A table clock's brass frame needs a dark plinth that suits period furniture and carries it on four feet. Fifty are needed a year, for heated rooms.

Datum: the middle of the top face.

- The frame weighs about 3 kg. Its two plates, 5 mm thick and 45 mm apart, stand on the top over 120 x 55 mm.
- Two M4 x 40 screws with 9 x 0.8 mm washers come from below at x = ±47 mm, y = 0. They pull on pillars, 13.5 mm thick and tapped right through, whose undersides are 11.75 mm above the top. The screws must not show above the pillars.
- The feet are 23.6 mm across and 14 mm high, with glued dowels 5.9 mm across and 4.7 mm long.
- The hands' arbor reaches 44 mm in front of the middle, and the pendulum's support 46 mm behind; both should stay over the plinth.
- The whole goes under a cover, 200 x 140 mm inside.

The screw length settles the thickness. With 15 mm of wood, a 40 mm screw has 40 - 0.8 - 15 - 11.75 = 12.4 mm in the 13.5 mm pillar: nearly full thread, and nothing shows above.

I make it of mahogany, routed with the grain along its length and painted black. The 15 mm are split into two steps. The upper, 132 x 86 x 8 mm, leaves a 6 mm border beside the frame's feet. The lower, 171 x 116 x 7 mm, reaches 12 mm past the pendulum's support and clears the cover.

The feet sit near the corners, at 148 x 93 mm, with their dowels outside the upper step. Their holes are 6 mm across and 5 mm deep, which leaves 2 mm of wood above them. The screw holes are 5.5 mm, so that the M4 screws find their threads without forcing, and the washers still cover them. The upper edges are broken by 0.6 mm, as paint wears through on a sharp corner.

CAD program (CadQuery, mm):

```python
"""Base. The origin is the middle of the underside; the brief's datum, the top face, lies at z = 15."""

import cadquery as cq

BOARD, STEP, BASE_CORNER, BASE_EDGE = (171, 116, 7), (132, 86, 8), 2, 0.6
FOOT_SPACING = (148, 93)
DOWEL, DOWEL_DEPTH, BASE_HOLE = 6, 5, 5.5  # the feet's glued dowels, and room for the base screws
LOWER_X = 47

part = cq.Workplane("XY")
for (w, d, h), z in ((BOARD, 0), (STEP, BOARD[2])):
    tier = (
        cq.Workplane("XY", origin=(0, 0, z))
        .rect(w, d)
        .extrude(h)
        .edges("|Z")
        .fillet(BASE_CORNER)
        .faces(">Z")
        .edges()
        .chamfer(BASE_EDGE)
    )
    part = part.union(tier)

part = (
    part.faces("<Z")
    .workplane(origin=(0, 0, 0))
    .rarray(*FOOT_SPACING, 2, 2)
    .hole(DOWEL, DOWEL_DEPTH)
)
part = (
    part.faces("<Z")
    .workplane(origin=(0, 0, 0))
    .pushPoints([(-LOWER_X, 0), (LOWER_X, 0)])
    .hole(BASE_HOLE)
)

result = part
```
